An air gripper's cylinder needs closing at the rear. We build 1,000 grippers a year, and service people must be able to open them.

Heights are from the gripper's seat, rising into the cylinder. The bore is 42 mm up to a shoulder at 8.5. A circlip for that bore, 1.75 thick, sits in a groove from 2 to 3.85 mm, and nothing may stand lower than the circlip. The bore has 20° ramps at its mouth and from 3.85 to 4.95 mm, so that a seal can be pushed in.

The piston, 39.9 across, comes down to 12 mm and must stop there with 660 N behind it. Its bolt head, 10 across, hangs down to 9 mm. Air enters through the cylinder's wall between 8.5 and 10.5 mm, and must reach the piston. Pressure is 6 bar.

At 6 bar the air pushes this cover out with 0.6 × 1385 mm² = 831 N. The circlip takes that, so the cover is a plain plug with no screws: 6061-T6, turned from bar and parted off, faced in a second chucking, tapped and anodised.

It is 41.94 across and fills the bore from the circlip to the shoulder. The O-ring's groove is centred at 6.5 mm, wholly beyond the second ramp, so the ring seals on the full bore. A groove root of 39.6 squeezes the 1.5 cord by 0.3 mm.

A boss 28 across rises to 12 mm and is the piston's stop: 660 N over 462 mm² is 1.4 MPa. Round it stays an open ring for the air. A well 14 across and 4 deep clears the bolt head by 1 mm.

Two blind M3 threads in the back let a fitter draw the cover out against its seal.

CAD program (build123d, mm):

```python
"""Rear cover."""

import math
from collections import namedtuple
from build123d import *

Tap = namedtuple("Tap", "d depth drilled point lead", defaults=(140, 0.3))  # metric thread, its depth, the core drill's depth and point, the lead-in
CORE = {3: 2.5, 4: 3.3, 5: 4.2, 6: 5, 8: 6.8, 10: 8.5, 14: 12.5}
LEAD = 0.3  # lead-in of small holes
SEAL_GROOVE_W = 2  # for a cord of 1.5
COVER_SHOULDER = 8.5
COVER_LEAD = 0.15
RING_AT = 2
RING_SLOT = 1.85
PISTON_LOW = 12
COVER_D, COVER_SEAL, COVER_GROOVE_D, COVER_BOSS_D, COVER_WELL, COVER_WELL_FLOOR = 41.94, (39.5, 1.5), 39.6, 28, 14, 8
COVER_BACK = RING_AT + RING_SLOT
COVER_SEAL_Z = 6.5  # its whole groove lies beyond the second ramp
PULLER_R, PULLER_TAP = 10.5, Tap(3, 4, 5.5)  # two blind threads to draw the rear cover out
SIDES = (1, -1)


def facing(origin, normal):
    """The place of a hole or screw in a face with that outward normal."""
    return Plane(origin, z_dir=normal).location


def broken(*corners):
    """An outline of square corners; a third number chamfers that corner."""
    points = []
    for k, corner in enumerate(corners):
        here = Vector(corner[:2])
        if len(corner) == 2:
            points.append(corner)
            continue
        for other in (corners[k - 1], corners[(k + 1) % len(corners)]):
            end = here + (Vector(other[:2]) - here).normalized() * corner[2]
            points.append((round(end.X, 4), round(end.Y, 4)))
    return points


def section(*corners):
    """The half section of a round piece, as radius and height."""
    with BuildSketch(Plane.XZ) as half:
        Polygon(*broken(*corners), align=None)
    return half.sketch


class Bore(BasePartObject):
    """A hole down from each location, in steps of (diameter, depth), with a lead-in and the last drill's point."""

    def __init__(self, *steps, lead=0, lead_angle=45, point=180, above=0):
        mouth, last = steps[0][0] / 2 + lead, steps[-1]
        outline, depth = [(0, above), (mouth, above), (mouth, 0)], lead / math.tan(math.radians(lead_angle))
        for d, end in steps:
            if end > depth:
                outline += [(d / 2, -depth), (d / 2, -end)]
                depth = end
        outline.append((0, -depth - (last[0] / 2 / math.tan(math.radians(point / 2)) if point < 180 else 0)))
        wire = Wire.make_polygon([(r, 0, z) for r, z in dict.fromkeys(outline)])
        super().__init__(Solid.revolve(Face(wire), 360, Axis.Z), mode=Mode.SUBTRACT)


class Tapped(Bore):
    def __init__(self, tap):
        super().__init__((tap.d, tap.depth), (CORE[tap.d], tap.drilled), lead=tap.lead, point=tap.point)


COVER_SECTION = [(0, COVER_BACK), (COVER_D / 2, COVER_BACK), (COVER_D / 2, COVER_SHOULDER, COVER_LEAD), (COVER_BOSS_D / 2, COVER_SHOULDER), (COVER_BOSS_D / 2, PISTON_LOW, LEAD),
                 (COVER_WELL / 2, PISTON_LOW), (COVER_WELL / 2, COVER_WELL_FLOOR), (0, COVER_WELL_FLOOR)]

with BuildPart() as cover:
    revolve(section(*COVER_SECTION), axis=Axis.Z)
    with BuildSketch(Plane.XZ):
        with Locations((COVER_GROOVE_D / 2, COVER_SEAL_Z)):
            Rectangle(COVER_SEAL[1], SEAL_GROOVE_W, align=(Align.MIN, Align.CENTER))
    revolve(axis=Axis.Z, mode=Mode.SUBTRACT)
    with Locations(*[facing((side * PULLER_R, 0, COVER_BACK), (0, 0, -1)) for side in SIDES]):
        Tapped(PULLER_TAP)

result = cover.part
```
